Over a camera's body-heat sensor sits a small weatherproof window that must split the view into many zones, so that a walking person makes the signal pulse, over a field at least 70° wide. Measured from the circuit board's face, the sensing element is 3.8 mm up. The camera's shell has a 14.9 mm hole starting 5.5 mm up and ending at the shell's outer face, 7.3 mm up. Behind the hole is a 16.9 mm bore with room for an O-ring of 14.5 × 1.5 mm, and round the bore's mouth, 3.6 mm up, a flat land. On the side away from the camera lens the shell's wall leaves no room beyond the bore. The board is screwed on last, from behind.

Polyethylene passes the long infrared of a warm body, and more so when thin, so this is an HDPE moulding with a 0.8 mm wall. Outside it is a smooth half ball of 14.6 mm, which sheds water and dirt.

The optics are inside: 19 convex lenslets, 1.1 mm thick at the middle, in rings of 1, 6 and 12 that lean 0, 30 and 60°. The outer ones sit closer to the sensor, 8.5 mm against 9.7, so their inner radius is 13 mm instead of 20. Seen from the sensor, opposite outer lenslets lie 78° apart.

A skirt reaches down to the board, which traps the dome without screws or glue. The 1 mm flange is 16.6 mm across and closes the O-ring's groove. It is drawn out by 0.9 mm toward the camera lens, the one side where it can rest on the land.

The model, in FreeCAD:

```python
"""Sensor dome. Smooth outside. Inside, 19 convex lenslets each throw one zone of the scene on the sensor."""

from math import radians, tan
import FreeCAD as App
import Part
from FreeCAD import Vector

DRAFT = 0.6
LEAN = tan(radians(DRAFT))
CHIN_Z = 44.8
BULKHEAD_Z = 42
PIR_D = 14.6
PIR_WALL = 0.8
LENSLETS, LENSLET_T = [(0, 1, 20), (30, 6, 18), (60, 12, 13)], 1.1  # rings as lean, count and inner radius; each focuses on the sensor, 9.7 to 8.5 behind it
PIR_SEAT = BULKHEAD_Z - 0.9
PIR_GLAND_D = 16.9
LED_Z = 37.5


def boss(d, tip, root):
    """A drafted boss or cored well, d across at its tip."""
    height = abs(root - tip)
    return Part.makeCone(
        d / 2,
        d / 2 + LEAN * height,
        height,
        Vector(0, 0, tip),
        Vector(0, 0, 1 if root > tip else -1),
    )


def half_sphere(d, z):
    return Part.makeSphere(d / 2, Vector(0, 0, z), Vector(0, 0, 1), 0, 90, 360)


flange, crown = PIR_SEAT - LED_Z, CHIN_Z - LED_Z

dome = (
    half_sphere(PIR_D, crown)
    .fuse(boss(PIR_D, crown, flange))
    .fuse(boss(PIR_D - 0.1, 0, flange))
)
for y in (0, 0.9):  # the flange shuts the O-ring's gland, and seats on the side of the lens
    dome = dome.fuse(
        Part.makeCylinder((PIR_GLAND_D - 0.3) / 2, 1, Vector(0, y, flange - 1))
    )
dome = dome.removeSplitter()

# The cored well, less the lenslets that stand into it
well_d = PIR_D - 2 * PIR_WALL
well = half_sphere(well_d, crown).fuse(boss(well_d, crown, 0))
for lean, count, r in LENSLETS:
    lenslet = (
        Part.makeSphere(r)
        .rotated(Vector(0, 0, 0), Vector(1, 0, 0), 90)
        .translated(Vector(0, 0, crown + PIR_D / 2 - LENSLET_T + r))
        .rotated(Vector(0, 0, crown), Vector(0, 1, 0), lean)
    )
    ring = [
        lenslet.rotated(Vector(0, 0, 0), Vector(0, 0, 1), 15 + i * 360 / count)
        for i in range(count)
    ]
    well = well.cut(ring)

result = dome.cut(well).removeSplitter()
Part.show(result)
```
